This visible cover closes a robot mower's hood over the left rear wheel. Datum is the lawn under the middle of the axle: x to the left, y rearward, z up. The wheel has a radius of 120 mm about z 120, and its tread lies between x 210 and 252. In a collision the hood moves up to 13 mm against it.

The hood's opening is a cone about an axis at y 7, z 117, with a radius of 155.3 mm at x 200.7 and 149.9 at x 262.5. Below the axis its sides run straight down and splay by 1 degree. The whole opening, so measured, is then tilted by 0.6 degree about the line x 262.5, z 48, its top toward the mower's middle. Three hood bosses take screws from below; they end at (207, -75, 253), (207, -120, 238) and (207, 115, 240). The part also carries the bumper's end, screwed on from below at (245, -154, 48), and a trim's end that rests at z 114. Nothing may pass x 300. It faces sun, stones and wet grass. 30,000 a year.

Coloured ASA keeps its surface in the sun without paint, and injection moulding gives the bosses in the same shot.

The part is a half ring with two straight legs, about 3 mm thick. It follows the hood's cone with a gap of 0.3 to 0.4 mm. Over the tread it stays about 20 mm from the wheel, so the hood's 13 mm of travel don't make it rub. The outer edge turns in to a radius of 141 mm as a lip 2.5 mm thick, which stiffens the rim. The legs splay by 1 degree and the whole leans in by 0.6, so that legs and lip leave the mould.

Three hollow wells rise to the hood's bosses, and the screws sit inside them on 2.5 mm seats. The front leg goes down to z 48, where a boss takes the bumper's screw; a rib beside it ends at 114 mm under the trim. The rear leg stops at 68 mm.

The part in build123d (millimetres):

```python
"""Left arch."""

import math
from functools import cache
from build123d import *

def oblong(w, h, r, u=0, v=0):
    """Outlines are lists of corners (u, v, radius); this one is w by h about u, v."""
    return [(u + a * w / 2, v + b * h / 2, r) for a, b in ((1, -1), (1, 1), (-1, 1), (-1, -1))]


SIDES = (1, -1)
DRAFT = math.tan(math.radians(1))
PILOT, CLEAR, BOSS = 3.4, 4.6, 8.4  # for 4.2 thread-forming screws
FLANK_SCREW, FLANK_Z, TRIM_REST = (245, -154), 48, 114  # each arch carries an end of the bumper and of the trim
ARCH_Y, ARCH_Z, ARCH_IN, ARCH_FRONT_Z, ARCH_REAR_Z = 7, 117, 201, FLANK_Z, 68
ARCH = [(ARCH_IN, 155, 0), (262.5, 149.5, 6), (262.5, 141, 0), (260, 141, 0), (260, 146.8, 3.5), (ARCH_IN, 152, 0)]  # x, radius
ARCH_POSTS = [(207, -75, 253), (207, -120, 238), (207, 115, 240)]


def outline(corners, inset=0, z=0):
    """A closed wire through corners, each rounded by its radius, and drawn in by inset."""
    spots = [Vector(c[0], c[1], z) for c in corners]
    hand = math.copysign(1, sum(a.X * b.Y - b.X * a.Y for a, b in zip(spots, spots[1:] + spots[:1])))
    bends = []
    for k, spot in enumerate(spots):
        come, go = (spot - spots[k - 1]).normalized(), (spots[(k + 1) % len(spots)] - spot).normalized()
        turn = math.atan2(come.cross(go).Z, come.dot(go))
        left = Vector(0, 0, 1).cross(come + go).normalized()
        spot = spot + left * (hand * inset / math.cos(turn / 2))
        r = corners[k][2] if len(corners[k]) > 2 else 0
        r = r and max(r - inset * hand * math.copysign(1, turn), 0.2)
        reach = r * abs(math.tan(turn / 2))
        bends.append((spot - come * reach, spot + left * math.copysign(r / math.cos(turn / 2) - r, turn), spot + go * reach))
    edges = []
    for (a, m, b), after in zip(bends, bends[1:] + bends[:1]):
        edges += [Edge.make_three_point_arc(a, m, b)] if (a - b).length > 1e-6 else []
        edges += [Edge.make_line(b, after[0])] if (b - after[0]).length > 1e-6 else []
    return Wire(edges)


def drafted(corners, root, tip, inset=0, lean=DRAFT):
    """A prism along z that has its outline at root and narrows toward tip; a negative lean widens it."""
    return Solid.make_loft([outline(corners, inset, root), outline(corners, inset + lean * abs(tip - root), tip)], ruled=True)


def post(x, y, root, tip, d, lean=DRAFT / 1.5):
    """A round boss or core pin along z, d across at its tip and thicker toward its root."""
    at = Plane((x, y, root), z_dir=(0, 0, tip - root), x_dir=(1, 0, 0))
    return Solid.make_cone(d / 2 + lean * abs(tip - root), d / 2, abs(tip - root), at) if lean else Solid.make_cylinder(d / 2, abs(tip - root), at)


def pin(x, y, z0, z1, d):
    return post(x, y, z0, z1, d, 0)


def across(corners, reach=300, inset=0):
    """A side view (y, z) carried right through the mower."""
    return Solid.extrude(Plane.YZ.offset(-reach) * Face(outline(corners, inset)), (2 * reach, 0, 0))


def under(line, lift=0):
    """All that lies under a seam that is given in side view."""
    return across([(y, z + lift, *r) for y, z, *r in line] + [(line[-1][0] + 1, -10), (line[0][0], -10)])


def spread(spots, at, turn=0):
    """Spots (u, v) of a part that stands at a place, turned about z."""
    c, s = math.cos(math.radians(turn)), math.sin(math.radians(turn))
    return [(at[0] + u * c - v * s, at[1] + u * s + v * c) for u, v in spots]


def rib(a, b, root, tip, t=2):
    """An upright rib from spot a to spot b, t thick at its tip."""
    way = Vector(b) - Vector(a)
    corners = spread([c[:2] for c in oblong(way.length, t, 0)], tuple((Vector(a) + Vector(b)) / 2), math.degrees(math.atan2(way.Y, way.X)))
    return drafted(corners, tip, root, 0, -DRAFT / 1.7)


FORWARD = Plane.XZ  # its x is x, its y is z, and its z runs toward the nose


def arched(corners):
    """A section (x, radius) carried round the left wheel and down both its sides."""
    axis = Axis((0, ARCH_Y, ARCH_Z), (1, 0, 0))
    top = FORWARD.offset(-ARCH_Y) * Pos(0, ARCH_Z) * Face(outline(corners))
    ends = [(top.rotate(axis, s * 89), Vector(0, -s * DRAFT, -1)) for s in SIDES]
    whole = Solid.revolve(ends[1][0], 178, axis).fuse(*(Solid.extrude(face, way * 100) for face, way in ends))
    return whole.rotate(Axis((ARCH[1][0], 0, ARCH_FRONT_Z), (0, 1, 0)), -0.6)


@cache
def make_left_arch():
    inside = arched([(ARCH_IN - 10, 100), (250, 100), (250, 149.2), (ARCH_IN - 10, 154.4)])
    x, y = FLANK_SCREW
    with BuildPart() as arch:
        add(arched(ARCH))
        add([post(x, y, FLANK_Z, FLANK_Z + 14, BOSS), rib((x, y - 2), (x, y + 10.5), FLANK_Z, TRIM_REST, 1.8) - inside])
        add(post(x, y, FLANK_Z, FLANK_Z + 12, PILOT - 0.1), mode=Mode.SUBTRACT)
        add([under([(-200, ARCH_FRONT_Z), (0, ARCH_FRONT_Z)]), under([(1, ARCH_REAR_Z), (200, ARCH_REAR_Z)])], mode=Mode.SUBTRACT)
        add([post(x, y, 190, z, 13) - inside - across([(-300, 0), (300, 0), (300, 150), (-300, 150)]) for x, y, z in ARCH_POSTS])  # screw wells
        add([post(x, y, 170, z - 2.5, 8.8) for x, y, z in ARCH_POSTS], mode=Mode.SUBTRACT)
        add([pin(x, y, z - 3, z, CLEAR) for x, y, z in ARCH_POSTS], mode=Mode.SUBTRACT)
    return arch.part


result = make_left_arch()
```
